A drone's battery, about 7 kg, gets swapped in the field many times a day and knocked against van racks and chargers. Protect the four upper corners of its cast metal lid. 80,000 pieces a year.

Each corner is cut off at 45 degrees. That leaves an upright face, flat over 26 mm across and about 21 mm in height, with rounded edges at its sides. The face leans 1.5 degrees. It is painted and has no holes, and none may be added, because the lid is sealed. What you add must not reach noticeably past the lid's straight sides, since the battery drops into a bay. Expect rain, sun, and fertiliser on the hands that carry it.

With no holes allowed, the bumper is glued on, so it wants a flat back and a shape that fits the flat of the corner. EPDM sheet absorbs knocks and stands weather, and a steel-rule die cuts it without a mould.

The face is 24 x 20 mm. That covers nearly all of the flat and stays off the rounded edges, where the glue would start to peel. The corners have a 3 mm radius for the same reason.

The thickness is 3 mm. Because it lies on a 45 degree face, the pad's outer edges come level with the lid's straight sides, to about 0.1 mm, so the battery still drops into its bay. A thicker pad would stick out there.

The part in CadQuery (millimetres):

```python
"""Head bumper."""

import cadquery as cq

HEAD_BUMPER = (24, 20)
BUMPER = 3

result = (
    cq.Workplane("XY")
    .rect(*HEAD_BUMPER)
    .extrude(BUMPER)
    .edges("|Z")
    .fillet(3)
)
```
